A robot's head turns on a spindle unit that needs a seat between two upright frame plates. The datum is the pan axis at the seat's top face. The unit's housing has four M4 threads on a 49 mm circle and two 5 mm pins at 23 mm radius, front and rear, which reach through the seat. A 28.5 mm spacer on the spindle turns within the seat, and a bearing's 37 mm outer ring rests on the seat's top. A servo stands on top with its shaft 45 mm behind the axis; its 20 mm horn reaches down to a pinion, and the gears need that distance kept. The servo's four M2.5 threads lie 15 and 31 mm to the robot's left of its shaft, 8.5 mm before and behind it. The uprights' inner faces are 88 mm to each side, with holes 20 mm down, 26 mm forward and 72 mm back. Between these holes, 24 mm back and 6 mm up, lie the shoulder axes: gear wheels 63 mm across, and spindles that reach in to 68 mm from the middle, with leads beyond. A hand presses on the head with 100 N. Indoor use, 50 a year.

The shoulder wheels cut through the level of the seat, so a plain channel would foul them. I notch it on both sides, 76 mm long and inward to 46 mm from the middle. That clears the wheels and leaves 22 mm for leads to enter the spindles. Four tabs remain, bent 30 mm down; the two of each side are bent in one stroke.

The sheet is 4 mm 5052-H32. With 100 N in the middle of a 176 mm span the moment is 4.4 N m. Across the bores 54.6 mm of width is left, or 146 mm³: 30 MPa, against a yield of 193.

A 33 mm hole clears the spindle's parts and a 22 mm one the horn. The servo's four holes are only 2.6 mm for M2.5 screws and are drilled, not lasered, because they fix the gears' centre distance. The tabs' 4 mm holes take studs, so the plate can hang on one upright while the other is fitted.

The part in CadQuery (millimetres):

```python
"""Neck plate. z is up and the front is -y; the pan axis stands at x = 0, y = -24, and the seat's top face lies at z = 380."""

import cadquery as cq

CLEAR = {2.5: 2.9, 3: 3.4, 4: 4.5, 6: 6.6}
PLATE = 4
PLATE_R = 4
FRAME_X = 92
NECK_PLATE_Z, NECK_TABS = 380, [(-62, -38), (38, 58)]
NECK_STUDS = [((a + b) / 2, 360) for a, b in NECK_TABS]
HORN_D = 20
SERVO_HOLES = [(x, y) for x in (-15, -31) for y in (-8.5, 8.5)]
SERVO_CLOSE = 2.6
LIP_D = 33
HOUSING_PCD = 49
PIN_D = 5
PIN_R = 23
MODULE = 1.5
WHEEL_TEETH = 40
PINION_TEETH = 20
CENTRES = MODULE * (WHEEL_TEETH + PINION_TEETH) / 2
NECK_Y = -24


x, low = FRAME_X - PLATE, NECK_STUDS[0][1] - 10
front, rear = NECK_TABS[0][0], NECK_TABS[1][1]
high = NECK_PLATE_Z - low

inside = (
    cq.Workplane("XY", origin=(0, front, low))
    .box(2 * (x - PLATE), rear - front, high - PLATE, centered=(True, False, False))
    .edges("|Y and >Z")
    .fillet(PLATE_R)
)

# room for the shoulders' wheels and leads
room = (
    cq.Workplane("XY", origin=(0, 0, NECK_PLATE_Z))
    .rarray(2 * x, 1, 2, 1)
    .rect(84, NECK_TABS[1][0] - NECK_TABS[0][1])
    .extrude(-40)
    .edges("|Z")
    .fillet(8)
)

unit_frame = cq.Plane(origin=(0, NECK_Y, NECK_PLATE_Z), xDir=(0, -1, 0), normal=(0, 0, 1))
unit_holes = (
    cq.Workplane(unit_frame)
    .circle(LIP_D / 2)
    .polarArray(HOUSING_PCD / 2, 45, 360, 4)
    .circle(CLEAR[4] / 2)
    .pushPoints([(-PIN_R, 0), (PIN_R, 0)])
    .circle((PIN_D + 0.2) / 2)
    .pushPoints([(-CENTRES, 0)])
    .circle((HORN_D + 2) / 2)
    .pushPoints([(-CENTRES + v, -u) for u, v in SERVO_HOLES])
    .circle(SERVO_CLOSE / 2)
    .extrude(-PLATE)
)

stud_holes = cq.Workplane("YZ").pushPoints(NECK_STUDS).circle(4 / 2).extrude(x, both=True)

plate = (
    cq.Workplane("XY", origin=(0, front, low))
    .box(2 * x, rear - front, high, centered=(True, False, False))
    .edges("|Y and >Z")
    .fillet(PLATE_R + PLATE)
    .cut(inside)
    .cut(room)
    .cut(unit_holes)
    .cut(stud_holes)
)

result = plate
```
